- Shields and holds a racing drone's camera and antennas. 2,000 a year.
- Datum: floor, midway between the motors; x left, y to the tail, z up.
- Plate top at z 4, M2 screws at (±10.8, -29.7). Post, 4 mm across, M2 thread, top at (0, 33, 29).
- Camera: 14 mm wide and high, M2 threads in both sides, pivot at (0, -21.7, 24.8), case from 8 mm behind it to 2 mm ahead. Lens 11.6 mm across, ending 8 mm ahead of the pivot. Tilt 20 to 30 degrees up at least.
- Receiver on the plate: 14.5 x 10 x 3.5 mm, at y -19.3.
- Boards: 21 mm square, centred, screw tips at z 27.
- Front propellers: radius 32.4 mm about (±40.5, -44.2), z 17 to 21.
- Antennas point rearward: two 3 mm tubes from (±6.7, 24.1, 35.8), 33 degrees outward, 17 up; one of 4.6 mm from (0, 23.2, 39), 30 up.
- 20 N rearward on the nose; frequent crashes.

Frequent crashes call for a skin that gives and springs back, so this is one TPU moulding with a 1.4 mm wall. How it takes 20 N on the nose is to be tested. It stands on two ears and the post, and arches over the boards.

The mould's halves part on the middle plane and a core draws downward. The ribs that bear on the camera's sides therefore run up into the roof. The hollow is 1.1 mm a side wider at the cheeks than at the foot, and its front steps out by 1 mm below them, so the soft skin has to stretch off the core once the halves and the lens slide are open. Screws pull these soft cheeks against the case, and friction holds the tilt. Two more ribs stop it at 17 and 35 degrees.

The lens opening is 14 mm at its mouth and narrows inward, with a floor that lets its slide draw. The cheeks reach their full width only above the propeller tips, which pass about 2.7 mm away.

Antenna sockets are drilled after moulding, at 2.9 and 4.5 mm, so the soft wall grips. A fin along the roof runs back to the middle antenna.

The model, in CadQuery:

```python
"""Canopy."""

import math
import cadquery as cq

M2_CLEAR = 2.2
PAD_T = 2
PLATE_T = 2
DECK = PAD_T + PLATE_T
FOOT_X, FOOT_Y, POST_Y = 10.8, -29.7, 33
FOOT_HOLES = [(-FOOT_X, FOOT_Y), (FOOT_X, FOOT_Y)]
PIVOT_Y, PIVOT_Z, CAMERA_TILT = -21.7, 24.8, 25
TILT_RANGE = (-8, 10)  # the lens stays within its opening
CAMERA_W = 14
CAMERA_BACK = -8
LENS_D = 11.6
LENS_TO = 8
POST_D = 4
POST_L = 25
POST_TOP = DECK + POST_L
WALL = 1.4
CANOPY = [(-22.4, DECK, -31.8, DECK, 9, 3.4), (-20.6, 10, -31.5, 10, 9.2, 3.8), (-19.2, 14.5, -31.3, 15.8, 9.4, 4.5), (-18.3, 17, -32.3, 18.8, 9.4, 3.9), (-16.8, 20, -30.9, 22.5, 10.1, 7.5),
          (-15, 23, -28.4, 29, 9.9, 5), (-13, 25.8, -26, 34.4, 9.8, 3.4), (-11, 28, -23.4, 36.4, 9.8, 2.5), (-7, 29.7, -14, 37, 9.7, 2.15), (0, 30.2, -2, 37, 8.8, 2.15),
          (8, 30.3, 8, 36.8, 7.5, 2.2), (18, 29.5, 18, 35.4, 5.9, 2.3), (27, 28.4, 27, 33, 4.6, 2.5), (36.5, 28.3, 36.5, 30.8, 3.8, 3)]
ROOM_ROWS = 13
FACE_Y, FACE_Z, FACE_TILT = -29.3, 28.2, 18
LENS_HOLE, LENS_HOLE_DEEP, LENS_RIM_D, LENS_RIM_DEEP = 14, 6, 17.6, 4
LENS_FLARE = 9  # the opening narrows inward over a level floor, so that its slide draws
FIN = [(-21, 36.6, 1.5), (-13, 40.8, 1.8), (-7, 43.4, 2), (0, 46, 2), (10, 48.5, 1.9), (17, 48.9, 1.8), (24, 48.4, 1.8)]
FIN_ROOT = 33
SPINE = [(-26, 35.4, 4.2), (-23, 37, 4.6), (-18, 37.5, 4.6), (-8, 37.7, 4.2), (2, 37.5, 3.4), (11, 37, 2.6)]  # the raised band that carries the fin; both list y, height of the top, and half the width at the root
FIN_BACK = [(16.8, 50), (18, 48), (19.4, 44), (21.5, 41), (21.5, 32), (30, 32), (30, 50)]
EAR_D, EAR_T, EAR_L, EAR_ANGLE = 4.6, 1.5, 3, 40  # each ear runs back and inward from its screw
TAIL_T, TAIL_NOTCH_Y = 1.5, 30
CHEEK_X, CHEEK_RIB_W, CHEEK_RIB_H, HEAD_SEAT_D, CANOPY_DRAFT = 9.5, 6, 8, 4, 0.6
STOP_RIB, STOP_RIB_H, STOP_SADDLE = (6.4, 2.8), 8, 0.7  # two ribs under the roof end the camera's tilt
STOP_FACES = [(CAMERA_W / 2, CAMERA_BACK + 1.5), (LENS_D / 2 - STOP_SADDLE, LENS_TO - 1.5)]  # where they meet its case and saddle its lens: over the axis, and along it
DIPOLE_Y, DIPOLE_Z, DIPOLE_RISE = 23.2, 39, 30
DIPOLE_SOCKET_D, DIPOLE_SOCKET_L = 6.8, 13
AERIAL_MOUTH, AERIAL_SPREAD, AERIAL_RISE = (6.7, 24.1, 35.8), 33, 17
AERIAL_SOCKET_D, AERIAL_SOCKET_L, AERIAL_SEAT, WIRE_HOLE, WIRE_HOLE_DEEP = 5.2, 10, 5, 2, 9.5
SOCKET_GRIP, SOCKET_LEAD_IN, DRILL_POINT = 0.1, 0.3, 118  # the soft sockets are drilled this much under what they hold
AERIAL_D = 3
DIPOLE_D = 4.6


def arch_section(edge_y, edge_z, ridge_y, ridge_z, half, fullness):
    """An arch across the craft that stands on the open edge and reaches the ridge; fullness 2 is an ellipse, 6 nearly square."""
    foot, rise = cq.Vector(0, edge_y, edge_z), cq.Vector(0, ridge_y - edge_y, ridge_z - edge_z)
    turns = [k * math.pi / 400 for k in range(401)]
    fine = [foot + cq.Vector(half * math.copysign(abs(math.cos(t)) ** (2 / fullness), math.cos(t)), 0, 0) + rise * (math.sin(t) ** (2 / fullness) if 0 < k < 400 else 0.0) for k, t in enumerate(turns)]
    run = [0.0]
    for a, b in zip(fine, fine[1:]):
        run.append(run[-1] + (b - a).Length)
    points = [fine[0]]
    for k in range(1, 16):
        s = run[-1] * k / 16
        i = sum(r <= s for r in run) - 1
        points.append(fine[i] + (fine[i + 1] - fine[i]) * ((s - run[i]) / (run[i + 1] - run[i])))
    points.append(fine[-1])
    ways = [rise.normalized() * (way * run[-1] / 16) for way in (1, -1)]
    arch = cq.Edge.makeSpline(points, tangents=ways, parameters=[float(k) for k in range(17)], scale=False)
    return cq.Wire.assembleEdges([arch, cq.Edge.makeLine(points[-1], points[0])])


def even(rows, count):
    """Rows at even steps, on curves that pass through the given ones and never overshoot them."""
    steps = [math.dist(a[:4], b[:4]) for a, b in zip(rows, rows[1:])]
    rates = [[(v - u) / h for u, v in zip(a, b)] for a, b, h in zip(rows, rows[1:], steps)]
    slopes = [rates[0], *([2 * p * q / (p + q) if p * q > 0 else 0 for p, q in zip(a, b)] for a, b in zip(rates, rates[1:])), rates[-1]]
    out = []
    for i in range(count):
        s, k = i * sum(steps) / (count - 1), 0
        while k < len(steps) - 1 and s > steps[k]:
            s, k = s - steps[k], k + 1
        t, h = s / steps[k], steps[k]
        out.append([(1 + 2 * t) * (1 - t) ** 2 * a + t * (1 - t) ** 2 * h * p + t * t * (3 - 2 * t) * b + t * t * (t - 1) * h * q for a, b, p, q in zip(rows[k], rows[k + 1], slopes[k], slopes[k + 1])])
    return out


def arched(rows, count):
    return cq.Solid.makeLoft([arch_section(*row) for row in even(rows, count)])


def canopy_room(wall=WALL):
    """The hollow: one wall inside the skin, and open past the edge and the foot."""
    rows = []
    for edge_y, edge_z, ridge_y, ridge_z, half, fullness in CANOPY[:ROOM_ROWS]:
        way = cq.Vector(ridge_y - edge_y, ridge_z - edge_z, 0).normalized()
        sink = 1 if edge_z == DECK else 0
        rows.append((edge_y - way.x, edge_z - way.y - sink, ridge_y - 1.1 * wall * way.x, ridge_z - 1.1 * wall * way.y - sink, half - wall, fullness))
    return arched(rows, 24)


def pointing(origin, spread, rise):
    """A plane whose z points to the tail, turned to the left by spread and raised by rise."""
    s, r = math.radians(spread), math.radians(rise)
    return cq.Plane(origin, (math.cos(s), -math.sin(s), 0), (math.sin(s) * math.cos(r), math.cos(s) * math.cos(r), math.sin(r)))


FACE_PLANE = pointing((0, FACE_Y, FACE_Z), 180, FACE_TILT)
CAMERA_PLANE = pointing((0, PIVOT_Y, PIVOT_Z), 180, CAMERA_TILT)
DIPOLE_PLANE = pointing((0, DIPOLE_Y, DIPOLE_Z), 0, DIPOLE_RISE)
AERIAL_PLANES = [pointing((side * AERIAL_MOUTH[0], *AERIAL_MOUTH[1:]), side * AERIAL_SPREAD, AERIAL_RISE) for side in (-1, 1)]
CHEEK_FACE = cq.Plane((CAMERA_W / 2, PIVOT_Y, PIVOT_Z), (0, 1, 0), (math.cos(math.radians(CANOPY_DRAFT)), 0, math.sin(math.radians(CANOPY_DRAFT))))
CHEEK_PLANES = [cq.Plane((side * CHEEK_X, PIVOT_Y, PIVOT_Z), (0, 1, 0), (side, 0, 0)) for side in (-1, 1)]


def socket_bore(d, deep):
    """Drilled and countersunk, from its mouth at z = 0 down."""
    bore = d / 2
    profile = [(0, 1), (0, -deep - bore / math.tan(math.radians(DRILL_POINT / 2))), (bore, -deep), (bore, -SOCKET_LEAD_IN), (bore + SOCKET_LEAD_IN, 0), (bore + SOCKET_LEAD_IN, 1)]
    return cq.Workplane("XZ").polyline(profile).close().revolve(360, (0, 0, 0), (0, 1, 0)).val()


def lens_opening():
    flare = LENS_HOLE_DEEP * math.tan(math.radians(LENS_FLARE))
    plane = pointing(FACE_PLANE.origin, 180, LENS_FLARE - CANOPY_DRAFT)
    return cq.Solid.makeCone(LENS_HOLE / 2 - flare, LENS_HOLE / 2 + flare, 2 * LENS_HOLE_DEEP, cq.Vector(0, 0, -LENS_HOLE_DEEP)).moved(plane.location)


def tilt_stop(tilt, over, along):
    camera = pointing(CAMERA_PLANE.origin, 180, CAMERA_TILT + tilt)
    face = cq.Plane(camera.toWorldCoords((0, -over, along)), camera.xDir, -camera.yDir)
    root = cq.Plane(face.origin + cq.Vector(0, 0, STOP_RIB_H), (1, 0, 0), (0, 0, -1))
    return (
        cq.Workplane(root)
        .rect(*STOP_RIB)
        .extrude(1.5 * STOP_RIB_H, taper=CANOPY_DRAFT)
        .intersect(cq.Workplane(face).rect(60, 60).extrude(60))
        .cut(cq.Workplane(camera).circle(LENS_D / 2).extrude(2 * LENS_TO))
        .intersect(canopy_room(WALL / 2))
    )


fin = cq.Workplane(obj=arched([(y, FIN_ROOT, y, top, half, 5) for y, top, half in FIN], 10)).cut(
    cq.Workplane("YZ").polyline(FIN_BACK).close().extrude(DIPOLE_SOCKET_D, both=True)
)
lens_rim = cq.Workplane("XY").circle(LENS_RIM_D / 2).extrude(-LENS_RIM_DEEP).faces(">Z").edges().fillet(0.9)

# a rib that bears on the camera's side, and runs up into the roof so that the core draws
cheek = (
    cq.Workplane(CHEEK_FACE)
    .center(0, CHEEK_RIB_H / 2)
    .slot2D(CHEEK_RIB_H + CHEEK_RIB_W, CHEEK_RIB_W, 90)
    .extrude(CHEEK_X - CAMERA_W / 2)
    .intersect(canopy_room(WALL / 2))
)

canopy = (
    cq.Workplane(obj=arched(CANOPY, 40))
    .union(arched([(y, FIN_ROOT, y, top, half, 3.5) for y, top, half in SPINE], 14))
    .union(fin)
    .union(lens_rim.val().moved(FACE_PLANE.location))
    .union(cq.Workplane(DIPOLE_PLANE).circle(DIPOLE_SOCKET_D / 2).extrude(-DIPOLE_SOCKET_L))
)
for plane in AERIAL_PLANES:
    canopy = canopy.union(cq.Workplane(plane).circle(AERIAL_SOCKET_D / 2).extrude(-AERIAL_SOCKET_L))
for x, y in FOOT_HOLES:
    ear = (
        cq.Workplane("XY", origin=(x, y, DECK))
        .transformed(rotate=(0, 0, 90 + math.copysign(90 - EAR_ANGLE, x)))
        .center(EAR_L / 2, 0)
        .slot2D(EAR_L + EAR_D, EAR_D)
        .extrude(EAR_T)
    )
    canopy = canopy.union(ear)

canopy = canopy.cut(canopy_room()).union(cheek).union(cheek.mirror("YZ"))
for plane in CHEEK_PLANES:
    canopy = canopy.cut(cq.Workplane(plane).circle(HEAD_SEAT_D / 2).extrude(2))
    canopy = canopy.cut(cq.Workplane(plane).circle(M2_CLEAR / 2).extrude(4, both=True))

canopy = canopy.cut(lens_opening())
for tilt, face in zip(TILT_RANGE, STOP_FACES):
    canopy = canopy.union(tilt_stop(tilt, *face))

canopy = (
    canopy
    .cut(cq.Workplane("XY", origin=(0, 0, DECK)).pushPoints(FOOT_HOLES).circle(M2_CLEAR / 2).extrude(2, both=True))
    .cut(cq.Workplane("XY", origin=(0, TAIL_NOTCH_Y, POST_TOP + TAIL_T)).box(12, 12, 4, centered=(True, False, False)))
    .cut(cq.Workplane("XY", origin=(0, POST_Y, POST_TOP)).circle(POST_D / 2 + 0.25).extrude(-2))  # locates the tail on the post
    .cut(cq.Workplane("XY", origin=(0, POST_Y, POST_TOP)).circle(M2_CLEAR / 2).extrude(3, both=True))
)

dipole_bore, aerial_bore = socket_bore(DIPOLE_D - SOCKET_GRIP, DIPOLE_SOCKET_L), socket_bore(AERIAL_D - SOCKET_GRIP, AERIAL_SEAT)
wire_hole = socket_bore(WIRE_HOLE, WIRE_HOLE_DEEP)
canopy = canopy.cut(dipole_bore.moved(DIPOLE_PLANE.location))
for plane in AERIAL_PLANES:
    canopy = canopy.cut(aerial_bore.moved(plane.location)).cut(wire_hole.moved(plane.location))

result = canopy
```
